The landing gear of a survey drone has two splayed legs in sockets under a 2 mm plate. A pair of these ribs, one ahead of the sockets and one behind, carries the legs' bending moment across the aircraft. Datum: the plate's underside, on the centreline. Each socket has a 4 mm cross pin 96.2 mm out and 18.2 mm down, which projects 5 mm into the rib's place. The plate has 3.4 mm holes above each rib, 76 and 104 mm out on both sides. In the worst landing one skid, 226 mm out, takes 280 N upward, while the gear is held to the airframe 93.5 mm out on each side. The payload's carrier lies 34 mm below the plate. Two per aircraft make 200 a year.

With 280 N on one skid, the near support carries 280 × (226 + 93.5)/187 = 478 N. At 62 mm out the moment is 280 × 164 - 478 × 31.5 = 30.9 N m, or 15.4 N m a rib. There the rib thins to its 11 mm middle depth, and at 6 mm thickness it sees 15,400/(6 × 11²/6) = 127 MPa. That suits 7075-T6 and neglects any help from the plate.

Between 76 mm on either side there is no hole, so the slim middle keeps its full section. Toward the ends the rib deepens to 24 mm and surrounds the pins with 4 mm of metal below. This stays clear of the payload. The lower corners are rounded by 6 mm.

Four M3 threads, 7.5 mm deep, enter the top edge; 6 mm of thickness leaves 1.5 mm beside each. The outline is laser-cut, and the pin holes are then reamed, because play there would let the legs rock.

The model, in OpenSCAD:

```openscad
// Gear rib. Carries the legs' moment from one socket's pin to the other's, and has no hole across the middle; its top edge lies at y = 0.

$fn = 96;
eps = 0.01;

SIDES = [1, -1];
GEAR_Z = 255;
RIB_T = 6;
RIB_H = 11;
RIB_HALF = 108;
RIB_WAIST = 62;
RIB_SCREW_XS = [-104, -76, 76, 104];
RIB_SCREW_D = 3;
RIB_TAP = 7.5;
RIB_R = 6;
SKID_X = 226;
SKID_Z = 12;
SPLAY = 30;
LEG_L = (GEAR_Z - SKID_Z) / cos(SPLAY);
LEG_X = SKID_X - LEG_L * sin(SPLAY);
SOCKET_PIN = 21;

// A whole outline from its half on +x.
function closed(half) =
    concat(half, [for (i = [len(half) - 1 : -1 : 0]) [-half[i][0], half[i][1]]]);

RIB_PIN = [LEG_X + SOCKET_PIN * sin(SPLAY), -SOCKET_PIN * cos(SPLAY)];
SOCKET_PIN_D = 4;

// The corners below the top edge are rounded; the top edge is cut straight at y = 0.
module outline() {
    x = RIB_PIN[0];
    y = RIB_PIN[1];
    top = 2 * RIB_R;
    difference() {
        offset(r = -RIB_R) offset(delta = RIB_R)
            offset(r = RIB_R) offset(delta = -RIB_R)
                polygon(closed([
                    [RIB_HALF, top],
                    [RIB_HALF, -RIB_H - 1],
                    [x + 5, y - 6],
                    [x - 5, y - 6],
                    [RIB_WAIST, -RIB_H]
                ]));
        translate([-RIB_HALF - 1, 0])
            square([2 * RIB_HALF + 2, top + 1]);
    }
}

module rib() {
    difference() {
        linear_extrude(height = RIB_T, center = true)
            outline();
        for (s = SIDES)
            translate([s * RIB_PIN[0], RIB_PIN[1], 0])
                cylinder(d = SOCKET_PIN_D, h = RIB_T + 2 * eps, center = true);
        // Blind screw holes, down from the top edge.
        for (x = RIB_SCREW_XS)
            translate([x, eps, 0])
                rotate([90, 0, 0])
                    cylinder(d = RIB_SCREW_D, h = RIB_TAP + eps);
    }
}

rib();
```
